Control links and boom braces on this model helicopter end in plastic eyes that snap over a 4 mm ball; one more ball works in a lever's 4.03 mm hole. Design the ball's mounting, one piece that serves at all 17 places on a machine, or 17,000 a year.

Measure from the seat, a flat metal face with an M2 thread. The ball's centre must be 3 mm above it. The eye's ring is 1.6 mm thick, with an opening of 3.75 mm, and must lean freely as the swashplate tilts by 12°. The thinnest seat is 2.5 mm thick and has moving parts close behind, so nothing may stand out there.

The worst load is 29 N across the ball, from a stalled tail servo. Some studs are fitted through an eye that is already in place, so the driver must reach them from the ball's end. Outdoor use, no maintenance.

At 17,000 a year the stud is cold headed from 304 stainless wire and its thread rolled, with little waste and no plating.

The threaded shank is 2.5 mm long, flush with the back of the thinnest seat. A groove of 1.5 mm diameter under the shoulder lets the thread run out, so the shoulder seats fully. The neck is 2.6 mm, which leaves the eye's opening nearly 0.6 mm all round to lean.

The ball is cut flat 1.3 mm above its centre, outside the eye's ring, and carries a cross recess 1.2 mm deep. It can thus be driven through the eye.

The groove is the weakest section. Without any help from the shoulder, 29 N at 3.4 mm gives about 300 MPa there. A tightened shoulder takes part of that, but a stall test has to confirm it.

The model, in CadQuery:

```python
"""Ball stud."""

import math

import cadquery as cq

M1_6, M2, M2_5, M3 = 1.6, 2, 2.5, 3
PITCH = {M1_6: 0.35, M2: 0.4, M2_5: 0.45, M3: 0.5}
BALL_D, BALL_STAND, BALL_CROWN, NECK_D, STUD_THREAD, STUD_RELIEF, RECESS_DEPTH = 4, 3, 1.3, 2.6, 2.5, 1.5, 1.2

RECESS = [
    (1.2, -0.3), (1.2, 0.3), (0.3, 0.3),
    (0.3, 1.2), (-0.3, 1.2), (-0.3, 0.3),
    (-1.2, 0.3), (-1.2, -0.3), (-0.3, -0.3),
    (-0.3, -1.2), (0.3, -1.2), (0.3, -0.3),
]
length = STUD_THREAD
neck_top = BALL_STAND - math.sqrt((BALL_D / 2) ** 2 - (NECK_D / 2) ** 2)
crown_radius = math.sqrt((BALL_D / 2) ** 2 - BALL_CROWN**2)

# The shoulder is at z = 0.
stud = (
    cq.Workplane("XZ")
    .moveTo(0, -length)
    .lineTo(M2 / 2, -length)
    .lineTo(M2 / 2, -PITCH[M2])
    .lineTo(STUD_RELIEF / 2, -PITCH[M2])
    .lineTo(STUD_RELIEF / 2, 0)
    .lineTo(NECK_D / 2, 0)
    .lineTo(NECK_D / 2, neck_top)
    .threePointArc((BALL_D / 2, BALL_STAND), (crown_radius, BALL_STAND + BALL_CROWN))
    .lineTo(0, BALL_STAND + BALL_CROWN)
    .close()
    .revolve(360, (0, 0), (0, 1))
)

recess = (
    cq.Workplane("XY")
    .workplane(offset=BALL_STAND + BALL_CROWN)
    .polyline(RECESS)
    .close()
    .extrude(-RECESS_DEPTH)
)

result = stud.cut(recess)
```
